- What it does: joins an upright aluminium box section, 100 x 80 mm with 4 mm walls, to the deck plate of a mobile robot. The section carries the torso, the head and a long arm.
- Below: a flat plate with eight M8 threads round the column's axis, a 3 x 3 grid of 85 mm pitch without its middle, and a 76 x 56 mm cable opening on the axis.
- Above: a plastic cover lies 12 mm over the deck plate. Over the central 220 mm square it rises to 32 mm.
- Load: 115 N m toward the arm's side, the section's 100 mm direction, and 370 N down.
- Cables pass up the middle.
- Needed: two a year, for indoor use.

The foot spreads a 115 N m moment from a narrow box section to eight screws. A flat plate welded to the section does that without gussets. It stays within the cover's raised 220 mm square, because plate and screw heads together stand 17.5 mm high.

It is laser-cut from 9.53 mm aluminium, which welds to the section. At 200 mm square it leaves 15 mm from the outer screws to the edge. The moment tries to lift one row of three screws about the opposite edge: 115/0.185 = 620 N, about 210 N a screw. That force acts 35 mm from the section's wall, which is only 80 mm wide on that side. If 80 mm of the plate's width takes it all, it bends to about 18 MPa, still little for welded aluminium.

The eight holes are 9 mm, plain clearance for M8. The middle opening repeats the deck's 76 x 56 mm, so cables meet no step. It is smaller than the section's 92 x 72 mm inside, which leaves 8 mm of plate within the walls. The corners are rounded to 14 mm.

The model, in CadQuery:

```python
"""Column foot. The column's axis is z, and x runs along the section's 100 mm; z = 0 is the ground under the robot, so the foot's underside lies at DECK_PLATE_TOP."""

import cadquery as cq

THICK = 9.53
POST_TOP = 355
DECK_PLATE_TOP = POST_TOP + THICK
CORE_FOOT = 200
CORE_FOOT_PITCH = 85
CLEAR = {2: 2.4, 2.5: 2.9, 3: 3.4, 4: 4.5, 5: 5.5, 6: 6.6, 8: 9}


def rounded(w, l, r):
    return cq.Sketch().rect(w, l).vertices().fillet(r)


FOOT_SCREWS = [(i * CORE_FOOT_PITCH, k * CORE_FOOT_PITCH) for i in (-1, 0, 1) for k in (-1, 0, 1) if i or k]

deck = cq.Workplane("XY", origin=(0, 0, DECK_PLATE_TOP))

foot = (
    deck.placeSketch(rounded(CORE_FOOT, CORE_FOOT, 14))
    .extrude(THICK)
    .cut(deck.placeSketch(rounded(76, 56, 10)).extrude(THICK))
    .faces(">Z")
    .workplane(origin=(0, 0, 0))
    .pushPoints(FOOT_SCREWS)
    .hole(CLEAR[8])
)

result = foot
```
